Vacuum from one hose has to be shared among several lines at the side of a lifter. This block does it.

- Five G1/4 connections on one common airway: one at each end, one facing outward and two facing up.
- On one side of the lifter, one of the upper two takes a gauge with a 62 mm case and an 11 mm stud, the other a vacuum switch with a 24 mm hexagon. Both are turned in with spanners before the block is screwed to the lifter. On the other side they take a hose fitting and a plug 12 mm long.
- The other fittings reach 8 to 9 mm in. Hoses have a 10 mm bore, and their fittings 7.5 mm.
- The block lies against an upright steel plate with two M5 threads, 36 mm apart on a level line. The screws go in from outside. The plate is centred on the block and narrows upward: 12 mm above the block, where the gauge's case first reaches behind the block's back, it is 61 mm wide. The gauge faces along the block, away from the plate.
- -80 kPa, damp air, indoors.
- 120 a year.

Everything here can be drilled from the outside, so a sawn piece of 25 x 40 mm 6061 bar is enough: 124 mm long and drilled in a jig. One 8 mm airway runs from end to end, slightly wider than the fittings' 7.5 mm, so the block hardly throttles the line.

The 25 mm thickness leaves 5.9 mm of metal on each side of a G1/4 thread. The airway lies 26 mm above the bottom, which frees the lower part for the two 5.5 mm screw holes, 8 mm up and 36 mm apart. They pass well clear of the outward port.

The upper ports stand 84 mm apart, so gauge and switch can each be turned in. The spacing also keeps the gauge off the plate: its case reaches 18.5 mm behind the block, but the case's back, 9.5 mm from the stud, stands 42 - 9.5 = 32.5 mm from the block's middle, 2 mm clear of the plate's edge at 30.5 mm. They are tapped 13.5 mm deep, enough for the 12 mm plug, and drilled to 16 mm, which breaks into the airway.

CAD program (build123d, mm):

```python
"""Cheek manifold; the cheek is the upright plate that its -x face lies against. The origin is the block's centre, with z up; the heights of bore and screws count from its bottom."""

from collections import namedtuple
from math import radians, tan
from build123d import *

UP = (Align.CENTER, Align.CENTER, Align.MIN)
SIDES = (-1, 1)
Thread = namedtuple("Thread", "d pitch drill clear")
M5 = Thread(5, 0.8, 4.2, 5.5)
G14 = Thread(13.157, 1.337, 11.8, 13.5)  # ISO 228 G1/4
Drilled = namedtuple("Drilled", "at along d depth thread tap_depth", defaults=(None, 0))  # a hole with a 118 degree point
PORT_TAP, PORT_DRILL, AIRWAY = 12, 15, 8  # depths and bore of a G1/4 port
MANIFOLD_W, MANIFOLD_H, MANIFOLD_BORE_Z, MANIFOLD_SCREW_Z = 25, 40, 26, 8  # bore and screws
CHEEK_MANIFOLD_L = 124
CHEEK_MANIFOLD_SCREWS = 36
TOP_PORT_Y = 42


def tapped(at, along, thread, tap_depth, depth=None):
    """A tapped hole; without a depth it goes through a wall of tap_depth."""
    return Drilled(at, along, thread.drill, depth, thread, tap_depth) if depth else Drilled(at, along, thread.drill, tap_depth + 3 * thread.pitch, thread, tap_depth + 2 * thread.pitch)


def drill(holes):
    """Cuts these holes into the piece that is being built."""
    for hole in holes:
        with Locations(Plane(hole.at, z_dir=hole.along)):
            Cylinder(hole.d / 2, hole.depth, align=UP, mode=Mode.SUBTRACT)
            if hole.thread:
                Cylinder(hole.thread.d / 2, hole.tap_depth, align=UP, mode=Mode.SUBTRACT)
            with Locations((0, 0, hole.depth)):
                Cone(hole.d / 2, 0, hole.d / 2 / tan(radians(59)), align=UP, mode=Mode.SUBTRACT)


IN = (0, 0, -1)


def manifold_holes(length, screws, top_ports=()):
    """A G1/4 port at each end of one airway, a third on the +x side, more on top, and two screw holes under them."""
    z = MANIFOLD_BORE_Z - MANIFOLD_H / 2
    holes = [tapped((0, s * length / 2, z), (0, -s, 0), G14, PORT_TAP, PORT_DRILL) for s in SIDES]
    holes += [Drilled((0, s * length / 2, z), (0, -s, 0), AIRWAY, length / 2 + 1) for s in SIDES]
    holes += [tapped((MANIFOLD_W / 2, 0, z), (-1, 0, 0), G14, 10.5, 13)]
    holes += [Drilled((MANIFOLD_W / 2, s * screws / 2, MANIFOLD_SCREW_Z - MANIFOLD_H / 2), (-1, 0, 0), M5.clear, MANIFOLD_W + 1) for s in SIDES]
    return holes + [tapped((0, y, MANIFOLD_H / 2), IN, G14, 13.5, 16) for y in top_ports]


CHEEK_MANIFOLD_HOLES = manifold_holes(CHEEK_MANIFOLD_L, CHEEK_MANIFOLD_SCREWS, (-TOP_PORT_Y, TOP_PORT_Y))

with BuildPart() as block:
    Box(MANIFOLD_W, CHEEK_MANIFOLD_L, MANIFOLD_H)
    drill(CHEEK_MANIFOLD_HOLES)

result = block.part
```
